Standing between a foot plate, 100 mm square, and the underside of a 120 mm wide side beam 738 mm above it, this leg supports a sheet router. Both are welded to it, as are 50 mm square braces, centred 53 mm up, and a small pipe bracket inboard at 361 mm. On its inboard face a cross member bolts on with four M10 screws, 40 mm apart across and 128 mm apart in height, centred 601 mm above the foot plate; they screw into a tapped plate, 64 mm wide and 12 mm thick, that lies flat against the inside of that face. The leg carries up to 3,000 N downward, and the accelerating gantry pushes its top sideways with 170 N, which may move it 0.1 mm. It lives on a workshop floor. Yearly need: 120.

The tapped plate must lie flat inside, so the leg is a hollow section whose inner flat is wider than 64 mm. An S235 tube 90 mm square with a 6 mm wall has a 78 mm opening and 6 mm inner corners, which leaves 66 mm flat.

The same tube is stiff enough without help. Its second moment is 2.20 million mm⁴, so as a plain cantilever the top moves 170 x 738³ / (3 x 210,000 x 2.20 million) = 0.05 mm. The 3,000 N of weight on about 2,000 mm² of steel is 1.5 MPa.

It is sawn square to 738 mm, because both ends are weld faces. The only other work is four 11 mm clearance holes through the inboard wall, at 537 and 665 mm height. They leave the screws room to find their threads in a welded frame.

The model, in CadQuery:

```python
"""Leg."""

import cadquery as cq

BOTH = (-1, 1)
CLEAR = {3: 3.4, 4: 4.5, 5: 5.5, 6: 6.6, 8: 9, 10: 11}
SIDE_TOP = 890
SIDE_H = 80
LEG_W, LEG_WALL, LEG_R, LEG_Z = 90, 6, 12, 72
LEG_L = SIDE_TOP - SIDE_H - LEG_Z
CROSS_Z = 673
FLANGE_HOLES = [(a * 20, b * 64) for a in BOTH for b in BOTH]

leg = (
    cq.Workplane("XY")
    .box(LEG_W, LEG_W, LEG_L, centered=(True, True, False))
    .edges("|Z")
    .fillet(LEG_R)
    .faces("<Z or >Z")
    .shell(-LEG_WALL)
)

holes = (
    cq.Workplane("YZ", origin=(-LEG_W / 2, 0, CROSS_Z - LEG_Z))
    .pushPoints(FLANGE_HOLES)
    .circle(CLEAR[10] / 2)
    .extrude(LEG_WALL)
)

result = leg.cut(holes)
```
